Seals a glass lid on a glass jar that holds spices, jam or syrup, without pressure. Heights are from the flat underside of the lid's flange.

- Lid: flange flat out to 42.5 mm diameter. In the middle a smooth spigot, 31 mm across at the flange, goes down 5 mm with 3° of draft. The seal has to stay on the lid when it opens.
- Jar: a rounded ridge, 38.5 mm in diameter and 0.5 mm high, on a rim whose mouth is 34 mm.
- Shut, the top of the ridge stands 1.6 mm below the flange; the clamps press with about 95 N in all.
- Glass must not touch glass.
- Fit for food, hand-washed, taken off and put back without tools.
- 500,000 a year, at low cost.

A flat ring does the job, since both faces it meets are level and the ridge gives the sealing line. At 2 mm thick in a 1.6 mm gap it is squeezed by 20%. A 1.5 mm ring wouldn't touch the ridge, and a 3 mm one would need 47%.

The free bore is 30 mm, so it stretches by 3% over the 31 mm spigot and stays there by its own grip, and a fingernail takes it off. The outside is 43 mm, which puts the ridge well inside the 6.5 mm wide web, with 2.2 mm of rubber beyond it that is free to bulge.

Food-grade silicone of 40 Shore A is soft enough to follow pressed and blown glass. With one thickness and no lip or tab, the ring is cut from strip with a steel-rule die, bore and outline in one stroke, and needs no mould.

CAD program (FreeCAD, mm):

```python
"""Gasket. z = 0 is its lower face; the underside of the lid's flange lies on the upper one, at z = 2."""

import FreeCAD as App
import Part
from FreeCAD import Vector

GASKET_D, GASKET_T = 43, 2
GASKET_BORE = 30  # free; it is stretched over the spigot

disc = Part.makeCylinder(GASKET_D / 2, GASKET_T)
bore = Part.makeCylinder(GASKET_BORE / 2, GASKET_T + 2, Vector(0, 0, -1))

result = disc.cut(bore)
Part.show(result)
```
